On a vacuum take-out tool, this part splits one supply at -60 kPa among three suction cups. It sits against the side of a 25 mm high rail, whose groove for M4 slot nuts runs at mid-height (z = 0), and it must not reach below the rail's underside at z = -12.5. Four push-in fittings for 4 mm tube screw into it, with M5 studs 4 mm long and hexagons up to 10 mm across flats; the tubes should be able to leave along the rail both ways as well as away from it, and 200 pieces are needed a year.

One inlet and three outlets need four M5 ports on a common gallery. I saw a 48 mm block from 6061 bar, 16 mm deep and 18 mm high, and drill a 4.2 mm gallery along it from both ends. The ends become two of the ports, and two more open in the front, 18 mm apart.

Two M4 screws, 36 mm apart, hold the block on the rail's groove. The ports lie 6 mm below the screws' line. On the same line, a front fitting's corner and a screw head would need 5.8 + 3.5 = 9.3 mm, and there are only 9. Set lower, they are 10.8 mm apart.

Between an end port's thread and the screw hole above it, 1.25 mm of metal remains, which is enough for vacuum. Threads are 6 mm deep for the 4 mm studs. The block's underside is at z = -12, inside the rail's height.

The model, in build123d:

```python
"""Distributor."""

import math
from build123d import *

DOWN = (Align.CENTER, Align.CENTER, Align.MAX)
M4_CLEAR = 4.5
PORT = 5
PORT_DRILL = 4.2
PORT_DEPTH = 6
BLOCK_L, BLOCK_T, BLOCK_ABOVE, BLOCK_BELOW = 48, 16, 6, 12
BLOCK_SCREW_PITCH, BLOCK_PORT_PITCH, GALLERY_Y, GALLERY_Z = 36, 18, -7, -6
BLOCK_PORTS = [
    Location((-BLOCK_L / 2, GALLERY_Y, GALLERY_Z), (0, -90, 0)),
    *[Location((side * BLOCK_PORT_PITCH / 2, -BLOCK_T, GALLERY_Z), (90, 0, 0)) for side in (-1, 1)],
    Location((BLOCK_L / 2, GALLERY_Y, GALLERY_Z), (0, 90, 0)),
]


def drill_point(d):
    return d / 2 / math.tan(math.radians(70))


def drilled(d, depth):
    """Cuts a blind hole that ends in the point of a 140 degree drill, down from the present locations."""
    with BuildPart(mode=Mode.PRIVATE) as hole:
        with BuildSketch(Plane.XZ):
            Polygon((0, 0), (0, -depth - drill_point(d)), (d / 2, -depth), (d / 2, 0), align=None)
        revolve()
    add(hole.part, mode=Mode.SUBTRACT)


with BuildPart() as block:
    with Locations((0, 0, -BLOCK_BELOW)):
        Box(BLOCK_L, BLOCK_T, BLOCK_ABOVE + BLOCK_BELOW, align=(Align.CENTER, Align.MAX, Align.MIN))
    front = Plane.XZ.offset(BLOCK_T)
    with Locations(front), GridLocations(BLOCK_SCREW_PITCH, 0, 2, 1):
        Hole(M4_CLEAR / 2)
    with Locations(*BLOCK_PORTS):
        Cylinder(PORT / 2, PORT_DEPTH, align=DOWN, mode=Mode.SUBTRACT)
    with Locations(*BLOCK_PORTS[1:3]):
        drilled(PORT_DRILL, BLOCK_T + GALLERY_Y - 0.5)
    with Locations(BLOCK_PORTS[0]):
        Hole(PORT_DRILL / 2)  # the gallery

result = block.part
```
